The user's switch and sockets sit on a removable panel at the front of a small electric carrier. Heights are from the underside of the hull's floor, widths from the centre line.

- Two posts carry it, with M5 threads 170 mm either side at 11, 111 and 211 mm.
- The hull is 360 mm wide. Welded bumper arms begin at 222 mm.
- On the centre line, from below:
  - charging socket at 22 mm: 23.6 mm body, two M3 screws 42 mm apart across
  - meter at 74 mm: snaps into 58.5 x 28.5 mm
  - battery switch at 137 mm: 24 mm neck, M5 screws 24 mm above and below
  - round socket at 192 mm: 16 mm body, four M3 screws on a 20 mm square
- The switch is pushed to cut power; allow 150 N.
- Rain and mud; the bay behind is open to the air. 200 a year.

Since the bay behind is open, the panel needs no seal and no folded rim. It is a flat 360 x 220 mm sheet of mild steel, laser cut in one pass and painted. Its top edge stops 2 mm below the bumper arms.

Thickness follows from the push on the switch. With 150 N in the middle of the 340 mm between screws, the moment is 12.75 N m. Down the centre line the cutouts leave about 115 mm of the 220. At 2 mm thick that section sees 166 MPa, below the yield of S235, even without the switch's own case behind it.

The sockets are screwed on from outside, so their six M3 threads are clinch nuts pressed into 4.2 mm holes. Six 5.5 mm holes along the sides take the fixing screws.

The part in build123d (millimetres):

```python
"""Front panel. Y is up; the origin is the switch's centre, 137 mm above the underside of the hull's floor."""

from build123d import *

SIDES = (-1, 1)  # left, right
SHEET = 2
RAIL = (20, 40, 2, 3)  # square tube: width, height, wall, corner radius
RAIL_W = RAIL[0]
RAIL_H = RAIL[1]
CLEAR = {3: 3.4, 4: 4.5, 5: 5.5, 6: 6.6, 8: 9, 10: 11, 20: 20.5}
CLINCH = {3: (4.2, 6.3, 1.5), 4: (5.4, 7.9, 2), 5: (6.4, 8.7, 2)}  # hole, body, height
DECK_TOP = 450
RIM = 28
DECK_Z = DECK_TOP - RIM
HULL_W = 360
HULL_Z = 164
HULL_Y = HULL_W / 2
RAIL_Y = HULL_Y - RAIL_W / 2
LINTEL_Z = DECK_Z - RAIL_H
FRONT_POST_L = LINTEL_Z - HULL_Z
PANEL_Z = HULL_Z - SHEET
PANEL_SCREWS = [HULL_Z + FRONT_POST_L / 2 + k * 100 for k in (-1, 0, 1)]
SOCKET_Z, SOCKET_BOLTS, ISOLATOR_Z, ISOLATOR_BOLTS = 354, 20, 299, 48
METER_Z, METER_HOLE, INLET_Z, INLET_BOLTS = 236, (58.5, 28.5), 184, 42

with BuildPart() as panel:
    with BuildSketch():
        with Locations((0, (PANEL_Z + LINTEL_Z) / 2 - ISOLATOR_Z)):
            RectangleRounded(HULL_W, LINTEL_Z - PANEL_Z, 2)
        with Locations(*[(s * RAIL_Y, z - ISOLATOR_Z) for s in SIDES for z in PANEL_SCREWS]):
            Circle(CLEAR[5] / 2, mode=Mode.SUBTRACT)
        Circle(12.5, mode=Mode.SUBTRACT)
        with GridLocations(0, ISOLATOR_BOLTS, 1, 2):
            Circle(CLEAR[5] / 2, mode=Mode.SUBTRACT)
        with Locations((0, SOCKET_Z - ISOLATOR_Z)):
            Circle(8.25, mode=Mode.SUBTRACT)
            with GridLocations(SOCKET_BOLTS, SOCKET_BOLTS, 2, 2):
                Circle(CLINCH[3][0] / 2, mode=Mode.SUBTRACT)
        with Locations((0, METER_Z - ISOLATOR_Z)):
            Rectangle(*METER_HOLE, mode=Mode.SUBTRACT)
        with Locations((0, INLET_Z - ISOLATOR_Z)):
            Circle(12, mode=Mode.SUBTRACT)
            with GridLocations(INLET_BOLTS, 0, 2, 1):
                Circle(CLINCH[3][0] / 2, mode=Mode.SUBTRACT)
    extrude(amount=SHEET)

result = panel.part
```
